Between a dental air motor's vane chamber and its nose sits a cover that holds the front bearing and seats the spray gasket. Heights run forward from its rear face; angles are seen from the front.

- Motor end plate at 0, nose flange at 5.5 mm. The housing (17 mm bore) clamps all three together.
- Bearing: 7 mm across, 3 mm wide, from 0.2 mm. A wave washer, 5.6 by 6.8 mm, works in the 0.5 mm in front of it and pushes with 7 N.
- Rotor shaft: carries a 4.4 mm drive dog, already fitted when the cover goes on.
- Spray gasket: rubber sheet 1 mm thick, reaching 7.9 mm from the axis. The nose must squeeze it by a fifth.
- Spray lines: two of 1 mm, radius 6.7 mm, 65° and 115°.
- Alignment pin: 1 mm, radius 7 mm, 90°, right through.
- Steam at 135 °C.
- 5,000 a year.

Nothing rubs on the cover, so aluminium 6061-T6 is hard enough and keeps the instrument light. It is turned to 16.98 mm across and 5.5 mm long, then drilled.

The bearing seat is 7.01 mm across and 3.7 mm deep: 0.2 mm behind the bearing, 3 mm for it and 0.5 mm for the wave washer. A wall 1 mm thick in front takes the washer's push. Its 4.6 mm throat lets the fitted 4.4 mm dog through.

The gasket lies in a recess 0.8 mm deep, so the 1 mm sheet is squeezed by 20 % once the nose meets the cover's rim. Metal on metal sets the squeeze, however hard the housing is tightened. The recess is a plain 15.9 mm circle, which the lathe cuts, and leaves a rim of 0.54 mm.

The spray lines pass through 1.4 mm holes and the pin through one of 1.1 mm.

The model, in FreeCAD:

```python
"""Front cover."""

import FreeCAD as App
import Part
from FreeCAD import Vector
from math import cos, radians, sin

SHOULDER_Z = 69
EDGE = 0.2
SPRAY_ANGLES = (65, 115)                                        # water, chip air
STACK_D = 17
LIP_T = 1
VALVE_FACE_Z = 34.6
PLATE_L = 7.7
CYLINDER_L = 16.5
STACK_PLAY = 0.02
END_T = 1
BEARING_W = 3
SEAT_D = 7.01
WASHER_GAP = 0.5
SHIM_T = 0.2
PIN_HOLE = 1.1
PIN_R = 7
THROAT_D, RECESS_D, RECESS_L = 4.6, 15.9, 0.8       # front cover: the dog passes its throat; the spray gasket lies in its recess
LINE_R = 6.7
LINE_HOLE = 1.4
FLANGE_T = 1.7
CYLINDER_Z = VALVE_FACE_Z + PLATE_L + END_T
COVER_Z, NOSE_Z = CYLINDER_Z + CYLINDER_L + END_T, SHOULDER_Z - LIP_T - FLANGE_T
COVER_L = NOSE_Z - COVER_Z
DISC_D = STACK_D - STACK_PLAY
FRONT_SEAT_L = SHIM_T + BEARING_W + WASHER_GAP


def polar(r, angle):
    return Vector(r * cos(radians(angle)), r * sin(radians(angle)), 0)


PIN_AT = Vector(0, PIN_R, 0)
LINES_AT = [polar(LINE_R, a) for a in SPRAY_ANGLES]

cover = Part.makeCylinder(DISC_D / 2, COVER_L)
rims = [e for e in cover.Edges if isinstance(e.Curve, Part.Circle)]
cover = cover.makeChamfer(0.1, rims)

# Bearing seat and throat
cover = cover.cut(Part.makeCylinder(THROAT_D / 2, COVER_L))
cover = cover.cut(Part.makeCylinder(SEAT_D / 2, FRONT_SEAT_L))
cover = cover.cut(Part.makeCone(SEAT_D / 2 + EDGE, SEAT_D / 2, EDGE))

# Gasket recess, spray lines and pin hole
cover = cover.cut(Part.makeCylinder(RECESS_D / 2, RECESS_L, Vector(0, 0, COVER_L - RECESS_L)))
for at in LINES_AT:
    cover = cover.cut(Part.makeCylinder(LINE_HOLE / 2, COVER_L, at))
cover = cover.cut(Part.makeCylinder(PIN_HOLE / 2, COVER_L, PIN_AT))

result = cover
Part.show(result)
```
